A finger-turned cover closes a ratchet head and sets its direction. Heights are from the ring's middle; the head's pivot axis crosses there.

- Ring: recess 20.8 mm across, floor at 4.2, rim at 5.5.
- Screw: shoulder 4.3 mm, head 7 mm across, underside at 6.6.
- Core and pawl: tops at 3.6. The pawl begins 2.4 mm from the axis and may lift 0.3 mm at most.
- Track in the core: 6.8 mm radius, 3 mm wide, floor at 1.2. Its ends stop the cover 50 degrees either side of opposite the pawl.
- Spring loop: 0.4 mm wire at 3.95, hooked on at 6.6 mm radius, pulling up to 3.7 N. Slack until the cover goes on from above; stays 3.8 mm clear of the axis.
- Detent: 2.5 mm ball in the core, opposite the pawl on 3.5 mm radius, 9 N; no rest between the ends.
- Within 12.6 mm of the pivot axis.
- Oily fingers. 8,000 a year.

Ribs, lug, pad and dimples all face up or down, so pressing and sintering steel forms the lot in one stroke, which pays at 8,000 a year. It is then hardened and blackened.

The disc is 20.6 mm across and turns in the ring's recess. Three ribs, 3.2 mm wide and 1.4 mm high with sloped flanks, give oily fingers a hold. The disc's edge sweeps 12.2 mm about the pivot axis, inside the limit.

Underneath, a 2 mm lug runs in the track and holds the wire. Its tip is ramped at 45 degrees, so pushing the cover down picks up the slack loop and stretches it.

A pad reaches down to 3.75 and limits the pawl's lift to 0.28 mm. It carries two dimples with 20 degree slopes. They meet in a ridge, so the ball always pushes to one side. Each is centred 2 degrees past its stop, which keeps the lug pressed against the track's end.

The part in OpenSCAD (millimetres):

```openscad
// Selector. Its pad holds the pawl down and has two dimples, whose slopes let the ball throw the lug against either end of its track.

$fn = 96;
EPS = 0.01;

RING_H = 11;
RECESS_D = 20.8;
RECESS_DEPTH = 1.3;
PLAY = 0.2;
END_PLAY = 0.1;
CORE_TOP = 3.6;

DISC_TOP = 6.5;
RIB_TOP = 7.9;
RIBS = 3;
RIB_START = -15;
RIB_W = 3.2;
RIB_DRAFT = 10;
RIB_SLOPE = 1.4;
BOSS_D = 11;
SCREW_BORE = 7.8;

THROW = 50;
LUG_R = 6.6;
LUG_D = 2;
LUG_L = 2.6;
LUG_RAMP = 1.7;

// the pad under the disc
PAD_D = 6;
PAD_OFFSET = 1.2;
PAD_GAP = 0.15;
SELECTOR_HOLE = 4.4;

DETENT_R = 3.5;
DIMPLE_SLOPE = 20;
OVERTHROW = 2;
RECESS_Z = RING_H / 2 - RECESS_DEPTH;
DISC_D = RECESS_D - PLAY;
DISC_Z = RECESS_Z + END_PLAY;
PAD_Z = CORE_TOP + PAD_GAP;
DIMPLE_R = 2 * DETENT_R * sin((THROW + OVERTHROW) / 2);  // the two dimples meet in a ridge at mid travel
DIMPLE_DEPTH = DIMPLE_R * tan(DIMPLE_SLOPE);
RIB_H = RIB_TOP - DISC_TOP;

function polar(r, angle) = [r * cos(angle), r * sin(angle)];

// radius or half width r after a drafted rise h
function drafted(r, h) = r - h * tan(RIB_DRAFT);

module rib() {
    low = drafted(RIB_W / 2, -EPS);
    high = drafted(RIB_W / 2, RIB_H + EPS);
    rotate([90, 0, 90])
        linear_extrude(DISC_D / 2)
            polygon([[-low, -EPS], [low, -EPS], [high, RIB_H + EPS], [-high, RIB_H + EPS]]);
}

// conical inner corners where a rib leaves the boss
module rib_corners() {
    x = sqrt(pow(BOSS_D / 2, 2) - pow(RIB_W / 2, 2));
    difference() {
        translate([0, 0, -EPS])
            linear_extrude(RIB_H + 2 * EPS)
                polygon([[0, 0], [x, -RIB_W / 2], [x, RIB_W / 2]]);
        for (side = [1, -1])
            translate([x, side * RIB_W / 2, 0])
                cylinder(h = RIB_H + 2 * EPS, r1 = 0, r2 = (RIB_H + 2 * EPS) * tan(RIB_DRAFT));
    }
}

module ribs() {
    translate([0, 0, DISC_TOP]) {
        translate([0, 0, -EPS])
            cylinder(
                h = RIB_H + 2 * EPS,
                r1 = drafted(BOSS_D / 2, -EPS),
                r2 = drafted(BOSS_D / 2, RIB_H + EPS)
            );
        for (i = [0 : RIBS - 1])
            rotate(RIB_START + i * 360 / RIBS) {
                rib();
                rib_corners();
            }
    }
}

module screw_bore() {
    translate([0, 0, DISC_TOP - 2 * EPS])
        cylinder(
            h = RIB_H + 4 * EPS,
            r1 = drafted(SCREW_BORE / 2, RIB_H + 2 * EPS),
            r2 = drafted(SCREW_BORE / 2, -2 * EPS)
        );
}

module rib_envelope() {
    rotate_extrude($fn = 192)
        polygon([
            [0, DISC_TOP - EPS],
            [DISC_D / 2 - 0.2, DISC_TOP - EPS],
            [DISC_D / 2 - 0.2, DISC_TOP],
            [DISC_D / 2 - RIB_SLOPE, RIB_TOP],
            [0, RIB_TOP]
        ]);
}

module disc() {
    translate([0, 0, DISC_Z])
        cylinder(h = DISC_TOP - DISC_Z, d = DISC_D, $fn = 192);
}

module pad() {
    h = DISC_Z - PAD_Z + EPS;
    hull()
        for (x = [-PAD_OFFSET, 0])
            translate([x, 0, PAD_Z])
                cylinder(h = h, r1 = PAD_D / 2, r2 = drafted(PAD_D / 2, -h));
}

module dimples() {
    for (side = [1, -1])
        translate(polar(DETENT_R, 180 + side * (THROW + OVERTHROW)))
            translate([0, 0, PAD_Z - EPS])
                cylinder(h = DIMPLE_DEPTH + EPS, r1 = DIMPLE_R + EPS / tan(DIMPLE_SLOPE), r2 = 0);
}

module selector() {
    difference() {
        union() {
            intersection() {
                difference() {
                    ribs();
                    screw_bore();
                }
                rib_envelope();
            }
            disc();
            pad();
        }
        dimples();
        cylinder(h = RIB_TOP + 1, d = SELECTOR_HOLE);
    }
}

module lug() {
    translate([-LUG_R, 0, DISC_Z - LUG_L])
        cylinder(h = LUG_L + EPS, d = LUG_D);
}

// the ramp picks up the slack spring loop and stretches it as the disc goes in
module ramp() {
    translate([-LUG_R - LUG_D / 2 + LUG_RAMP, 0, DISC_Z - LUG_L])
        rotate([90, 0, 0])
            linear_extrude(2 * LUG_D, center = true)
                polygon([[EPS, -EPS], [-LUG_D, LUG_D], [-LUG_D, -EPS]]);
}

difference() {
    union() {
        selector();
        lug();
    }
    ramp();
}
```
